Second of three links in a rope-driven robot finger. One piece a year.

Datum: its inner joint's axis, along y; x to the tip, z to the back; mm.
- Inner joint, 0 to 100 degrees: the first link's tongue is 10 thick with a 9 radius, and a bush collar stands 0.5 proud at −y. On the palm side it steps in to radius 4.8 over 172 degrees, for a stop. This link holds the pin, 4 × 20.
- Its rope (0.6) wraps at radius 12, y +10, pulls up to 70 N, and carries a fixed sleeve 3 across and 4 long.
- Outer joint at x 29: the fingertip's fork has a gap from y −5.25 to 5.75 and a stop lug, from radius 5.1 outward on the palm side and 102 degrees long, for 0 to 70. A bush of 6 goes in here.
- The fingertip's ropes run at y −10, z ±8. Their sheaths end on this link in caps of 3 × 5, thrust 65 N, clear of the fingertip's 9.8 rim.

Fork, drum, beam, tongue and sheath seats all crowd into 29 mm. Milled, that takes many setups; sintered in PA12 it is one piece without a tool.

The fork leaves 0.25 mm of play on each side of tongue and collar. A 72-degree lug between its cheeks runs in the tongue's 172-degree step, which gives the 100 degrees. The drum stands outside the +y cheek, with a notch for the rope's sleeve.

The sheaths' ear, 6 mm thick, stands on the other side, from x 11 to 17. It has to: the drum's rim reaches x 13.8 and would run into it. Its front face stays 4 mm from the fingertip's rope radius. Each cap rests on about 5.7 mm² of nylon, so 65 N makes 11 MPa.

Sintered holes are not accurate enough for fits. They are printed small, 3.9 for the pin, 5.95 for the bush and 3.05 for the caps, and then drilled or reamed.

CAD program (CadQuery, mm):

```python
"""Finger middle link."""

import math
import cadquery as cq

LENGTHS = (52, 29, 27)
RANGES = (90, 100, 70)
TONGUE_T, TONGUE_R, SHOULDER, FORK_DEPTH, YOKE_END = 10, 9, 10, 9.8, 14
SIDE_PLAY, CHEEK_Y, DRUM_FACE = 0.25, 8, 12.3
TRACK_R, TRACK_ANGLE, TRACK_FILLET, LUG_R = 4.8, 172, 1.6, 5.1  # the step of the tongue; the fork's stop lug fills it but for the joint's range
PIN_D = 4
LEAD_IN = 0.3
PRINTED_PIN_HOLE, PRINTED_BUSH_HOLE, PRINTED_SEAT, PRINTED_ROPE_HOLE = 3.9, 5.95, 3.05, 1.2  # as sintered, before drill and reamer
BUSH_D = 6
BUSH_COLLAR_L = 0.5
ROPE_D = 0.6
DRUM_RADII, DRUM_Y, DRUM_FLANGE, DRUM_GROOVE_W = (13, 12, 8), 10, 1.8, 1.2
SWAGE_D = 3
SWAGE_L = 4
SWAGE_PLAY = 0.1
STOP_ANGLE, CLOSING, OPENING = 50, -1, 1  # the strands, on the palm side and on the back
EAR_GAP, EAR_T, EAR_RIM, EAR_FACE = 4, 6, 3, 13  # the inner link's ear seats the sheaths, out in the open where a straight drill reaches
CAP_SEAT_D = 3.1
CAP_SEAT_L = 4


def polar(r, angle):
    return (r * math.cos(math.radians(angle)), r * math.sin(math.radians(angle)))


def side_of(k):
    """The side, along Y, on which the drum of joint k lies."""
    return 1 if k % 2 else -1


def on_axis(side, y, x=0):
    """A workplane on a joint's axis, y out from the middle on that side, with Z outward."""
    return cq.Workplane(cq.Plane(origin=(x, side * y, 0), xDir=(1, 0, 0), normal=(0, side, 0)))


def span(x, y, z):
    """A block between two limits on each axis."""
    return (
        cq.Workplane("XY")
        .box(x[1] - x[0], y[1] - y[0], z[1] - z[0], centered=False)
        .translate((x[0], y[0], z[0]))
    )


def round_inner(body, radius):
    """Rounds the corners that lie within that radius of the joint's axis."""
    return (
        body.edges("|Y")
        .filter(lambda e: math.hypot(e.Center().x, e.Center().z) < radius)
        .fillet(TRACK_FILLET)
    )


def make_tongue():
    """The tongue about its pin, with the step in which the stop lug runs."""
    tongue = (
        cq.Workplane("XZ")
        .moveTo(0, TONGUE_R)
        .lineTo(-SHOULDER, TONGUE_R)
        .lineTo(*polar(SHOULDER / math.cos(math.radians(180 - TRACK_ANGLE)), -TRACK_ANGLE))
        .lineTo(*polar(TRACK_R, -TRACK_ANGLE))
        .threePointArc(polar(TRACK_R, -TRACK_ANGLE / 2), (TRACK_R, 0))
        .lineTo(TONGUE_R, 0)
        .threePointArc(polar(TONGUE_R, 45), (0, TONGUE_R))
        .close()
        .extrude(TONGUE_T / 2, both=True)
    )
    return round_inner(tongue, TRACK_R + 0.1)


def cheek(k, side):
    """How far from the middle a cheek of fork k begins; the bush's collar lies away from the drum."""
    return TONGUE_T / 2 + SIDE_PLAY + BUSH_COLLAR_L * (side != side_of(k))


def make_lug(k):
    """The fork's stop lug: it meets one end of the tongue's step at straight, and the other at the joint's full bend."""
    stop, heel = RANGES[k] - TRACK_ANGLE, polar(TONGUE_R, -45)
    lug = (
        cq.Workplane("XZ", origin=(0, cheek(k, 1), 0))
        .moveTo(LUG_R, 0)
        .lineTo(FORK_DEPTH, 0)
        .lineTo(FORK_DEPTH, heel[1])
        .lineTo(*heel)
        .threePointArc(polar(TONGUE_R, (stop - 45) / 2), polar(TONGUE_R, stop))
        .lineTo(*polar(LUG_R, stop))
        .threePointArc(polar(LUG_R, stop / 2), (LUG_R, 0))
        .close()
        .extrude(cheek(k, -1) + cheek(k, 1))
    )
    return round_inner(lug, LUG_R + 0.1)


def make_fork(k):
    """The inner end of link k: two cheeks on a yoke, the stop lug between them, and the drum with the notch for the rope's stop."""
    side, r = side_of(k), DRUM_RADII[k]
    fork = (
        cq.Workplane("XZ")
        .moveTo(YOKE_END, TONGUE_R)
        .lineTo(0, TONGUE_R)
        .threePointArc((-TONGUE_R, 0), (0, -TONGUE_R))
        .lineTo(YOKE_END, -TONGUE_R)
        .close()
        .extrude(CHEEK_Y, both=True)
        .cut(span((-TONGUE_R, FORK_DEPTH), (-cheek(k, -1), cheek(k, 1)), (-TONGUE_R, TONGUE_R)))
        .union(make_lug(k))
    )
    rim, floor, near, far = r + DRUM_FLANGE, r - ROPE_D / 2, DRUM_Y - DRUM_GROOVE_W / 2, DRUM_Y + DRUM_GROOVE_W / 2
    section = [(0, CHEEK_Y), (rim, CHEEK_Y), (rim, near), (floor, near), (floor, far), (rim, far), (rim, DRUM_FACE), (0, DRUM_FACE)]
    drum = (
        cq.Workplane("XY")
        .polyline([(x, side * y) for x, y in section])
        .close()
        .revolve(360, (0, 0), (0, 1))
    )
    wide, long = DRUM_Y - CHEEK_Y, SWAGE_L / 2 + SWAGE_PLAY
    notch = (
        span((-SWAGE_D / 2, SWAGE_D), sorted((-side * wide, side * SWAGE_D)), (-long, long))
        .translate((r, side * DRUM_Y, 0))
        .rotate((0, 0, 0), (0, 1, 0), -STOP_ANGLE)
    )
    return (
        fork.union(drum)
        .cut(notch)
        .copyWorkplane(on_axis(side, DRUM_FACE))
        .pushPoints([(0, 0)])
        .cskHole(PRINTED_PIN_HOLE, PIN_D + 2 * LEAD_IN, 90, 2 * DRUM_FACE)
    )


k = 1

length, side, r = LENGTHS[k], side_of(k + 1), DRUM_RADII[k + 1]
shoulder, front, inner = length - SHOULDER, length - r - EAR_GAP, cheek(k + 1, -side)

ear = (
    cq.Workplane("XY")
    .box(EAR_T, EAR_FACE - inner, 2 * (r + EAR_RIM))
    .edges("|X")
    .fillet(EAR_RIM - 1)
    .translate((front - EAR_T / 2, side * (inner + EAR_FACE) / 2, 0))
)
seats = [(strand * r, side * DRUM_Y) for strand in (CLOSING, OPENING)]

link = (
    make_fork(k)
    .union(span((FORK_DEPTH, shoulder), (-TONGUE_T / 2, TONGUE_T / 2), (-TONGUE_R, TONGUE_R)))
    .union(make_tongue().translate((length, 0, 0)))
    .union(span((front - EAR_T, front), sorted((0, side * CHEEK_Y)), (-TONGUE_R, TONGUE_R)))
    .union(ear)
    .copyWorkplane(on_axis(-side, TONGUE_T / 2, length))
    .pushPoints([(0, 0)])
    .cskHole(PRINTED_BUSH_HOLE, BUSH_D + 2 * LEAD_IN, 90, TONGUE_T)
    .copyWorkplane(cq.Workplane("ZY", origin=(front - EAR_T, 0, 0)))
    .pushPoints(seats)
    .cskHole(PRINTED_SEAT, CAP_SEAT_D + 2 * LEAD_IN, 90, CAP_SEAT_L)
    .pushPoints(seats)
    .hole(PRINTED_ROPE_HOLE, EAR_T)
)

result = link
```
